- The feet of two neighbouring bays in a grapple's frame need a tie between them, which also keeps scrap out and holds up a ledge for a service cover.
- Datum: the frame's vertical axis and the top of its base plate.
- The bays' cheeks are 12.7 mm structural plate. They open outwards at 72 degrees to each other and are 132.9 mm apart at 304 mm from the axis.
- The base plate ends 310 mm from the axis.
- The ledge's underside is 159.6 mm up.
- Load: about 4 kN sideways when a tine is swung against a wall, and knocks from scrap.
- It can be welded from outside only.
- Outdoors; 200 a year.

A plain rectangle is enough: S355 plate, 132.7 mm wide, 159.6 mm high and 12.7 mm thick, laser cut with square edges. It stands with its inner face 304 mm from the axis, its foot on the rim of the base plate and the ledge on its top edge.

The square edges are deliberate. The cheeks spread outwards, so each edge nearly touches at the inner face and leaves a 36 degree groove that is 9 mm open at the outer face. That is a ready weld preparation on the side the welder can reach, with no bevelling.

The load hardly matters: 4 kN on 2,027 mm² of section is 2 MPa. The thickness is that of the cheeks, so both edges of each seam heat alike and scrap won't dent it easily.

The part in build123d (millimetres):

```python
"""Bridge, drawn flat: x runs across the gap, z outward from the inner face, and y is the height from the top of the frame's flange; the top of the base plate lies at y = -1181.12."""

import math
from build123d import *

TINES = 5
FIT_UP = 0.1  # root gap between cut edges that are welded
T10 = 9.53
T13 = 12.7
T16 = 15.88


def both_sides(edge, axis=1):
    """An edge and its mirror image, as one outline; axis is the coordinate that changes sign."""
    return [*edge, *(tuple(-v if k == axis else v for k, v in enumerate(p)) for p in reversed(edge) if p[axis])]


UP = (0, 0, 1)
SIDE_IN = 80
SIDE_OUT = SIDE_IN + T13
DOUBLER_T = T10
HUB_HALF = SIDE_OUT + DOUBLER_T + 7
CHEEK_T = T13
CHEEK_IN = HUB_HALF + 3
CHEEK_OUT = CHEEK_IN + CHEEK_T
FRAME_FOOT, BASE_T = -1197, T16
BASE_TOP = FRAME_FOOT + BASE_T
BRIDGE_R = 304
COVER_FOOT = (302, -1004)
COVER_DROP = 8  # unbolted, a cover sinks so far: its shoulders stand on the ledge and its tab hooks over the catch
LEDGE_TOP = COVER_FOOT[1] - COVER_DROP
BRIDGE_TOP = LEDGE_TOP - T10


def outline(corners):
    """A face from its corners (x, y), or (x, y, radius) where one is rounded."""
    points, ends = [Vector(*c[:2]) for c in corners], []
    with BuildSketch() as face:
        with BuildLine():
            for k, (p, c) in enumerate(zip(points, corners)):
                back, on = (points[k - 1] - p).normalized(), (points[(k + 1) % len(points)] - p).normalized()
                reach = c[2] / math.tan(math.radians(back.get_angle(on) / 2)) if len(c) > 2 else 0
                ends.append((p + back * reach, p + on * reach))
                if reach:
                    TangentArc(*ends[-1], tangent=-back)
            for (_, start), (end, _) in zip(ends, [*ends[1:], ends[0]]):
                Line(start, end)
        make_face()
    return face.sketch


def drilled(holes):
    """The metal that drills and taps take out; each begins a little outside, for a round face. Drills over 25 end flat."""
    cuts = []
    for h in holes:
        mouth = h.thread.d if h.thread else h.d
        steps = [(mouth, -2), *([(mouth, h.thread_depth), (h.d, h.thread_depth)] if 0 < h.thread_depth < h.depth else [])]
        steps += [(steps[-1][0], h.depth), (0, h.depth + 0.3 * h.d * (h.d <= 25))]
        with BuildPart() as cut:
            with BuildSketch(Plane.XZ):
                Polygon((0, -2), *((d / 2, z) for d, z in steps), align=None)
            revolve(axis=Axis.Z)
        cuts.append(cut.part.moved(Location(Plane(origin=h.at, z_dir=h.along))))
    return cuts


def gap_half(r):
    """Half the gap between two bays, at r from the axis."""
    return r * math.tan(math.pi / TINES) - CHEEK_OUT / math.cos(math.pi / TINES) - FIT_UP


def bridge_blank():
    return outline(both_sides([(gap_half(BRIDGE_R), z) for z in (BASE_TOP, BRIDGE_TOP)], 0))


blank = bridge_blank()
t = T13
holes = ()

with BuildPart() as plate:
    extrude(blank, t, dir=UP)
    if holes:
        add(drilled(holes), mode=Mode.SUBTRACT)

result = plate.part
```
